Four hammers of a wall-tapping robot rock on this straight member, which also joins the four plates of their bar; 30 are needed a year, for dry outdoor use. All neighbours have round bores of 10.1 mm (the hammers 10.4 mm), and the plates fill 122.1 to 126.1 and 480 to 484 mm on both sides of the middle. M3 cone-point screws must fix the neighbours in place and angle, with 0 degrees toward the wall and 90 up: plate anchors at ±119.1 and ±477 mm, 225 degrees; spring anchors at -432.9, -132.9, 167.1 and 467.1 mm, 173 degrees; collars at -459.2, -159.2, 140.8 and 440.8 mm, 180 degrees. The inner plates hang from the robot, and an end plate may take a 50 N knock.

The bores ask for 10 mm outside, and the plates for 968 mm of length. I use drawn 7075 tube with a 1.5 mm wall, sawn, chamfered 0.5 mm at the ends and anodised.

Twelve seats do the locating. Each is a 1.6 mm hole through one wall with a mouth opened to 2.6 mm, in which a cone point centres itself. One jig drills them all, so nobody has to measure a position or set a spring's preload on assembly.

The seats also weaken the tube, so I check the worst one, at -132.9 mm, almost on the side away from the wall. A 50 N knock at the end plate acts 349 mm away and gives 17.5 N m. The drilled section has a modulus of about 62 mm³, so the stress is 280 MPa. That is close to the yield of 6061-T6, but leaves 7075-T6 a fair margin.

The model, in CadQuery:

```python
"""Carrier tube."""

import math
import cadquery as cq

END_CHAMFER = 0.5
BEAM_X = 130
FITTING_W = 15.8
HAMMER_PITCH = 300
HAMMERS_X = [HAMMER_PITCH * (k - 1.5) for k in range(4)]
END_X = 480
PLATE_T = 4
HANGER_X = BEAM_X - FITTING_W / 2
TUBE_D, TUBE_WALL = 10, 1.5
DIMPLE_D = 1.6
DIMPLE_MOUTH = 2.6
ANCHOR_T = 6
ANCHOR_EAR = 11.5
ANCHOR_ON_PLATE = 45
TUBE_COLLAR = (TUBE_D, 16, 6, 0, 0)
LEAF_W = 12
WIRE = 1.2
COIL_R = 6.3
COIL_PITCH = 1.5
COILS = 4
SPRING_TURN = -50
SPRING_X = LEAF_W / 2 + WIRE
ANCHOR_X = SPRING_X + COILS * COIL_PITCH + 0.9
ANCHOR_TURN = SPRING_TURN + math.degrees(math.acos((COIL_R + WIRE / 2 + 1.5) / ANCHOR_EAR))


def polar(radius, degrees):
    return cq.Vector(radius * math.cos(math.radians(degrees)), radius * math.sin(math.radians(degrees)), 0)


PLATES = ((-1, END_X), (-1, HANGER_X), (1, HANGER_X), (1, END_X))  # side and inner face, from left to right


def tube(d, wall, length, ends=END_CHAMFER):
    """A length of tube about z and its own middle. ends: their chamfer."""
    return (
        cq.Workplane("XY", origin=(0, 0, -length / 2))
        .circle(d / 2)
        .circle(d / 2 - wall)
        .extrude(length)
        .faces("|Z")
        .edges(cq.selectors.RadiusNthSelector(-1))
        .chamfer(ends)
    )


TUBE_COLLAR_X = -LEAF_W / 2 - 0.2 - TUBE_COLLAR[2]
DIMPLES = [*[(s * (x - ANCHOR_T / 2), ANCHOR_ON_PLATE + 180) for s, x in PLATES],  # place along the tube, and angle
           *[(x + ANCHOR_X + ANCHOR_T / 2, ANCHOR_TURN + 180) for x in HAMMERS_X], *[(x + TUBE_COLLAR_X + TUBE_COLLAR[2] / 2, 180) for x in HAMMERS_X]]

piece = tube(TUBE_D, TUBE_WALL, 2 * (END_X + PLATE_T))
for z, angle in DIMPLES:
    mouth = cq.Plane(
        origin=polar(TUBE_D / 2, angle) + cq.Vector(0, 0, z),
        xDir=cq.Vector(0, 0, 1),
        normal=polar(1, angle),
    )
    piece = (
        piece.copyWorkplane(cq.Workplane(mouth))
        .pushPoints([(0, 0)])
        .cskHole(DIMPLE_D, DIMPLE_MOUTH, 90, depth=TUBE_D / 2)
    )

result = piece
```
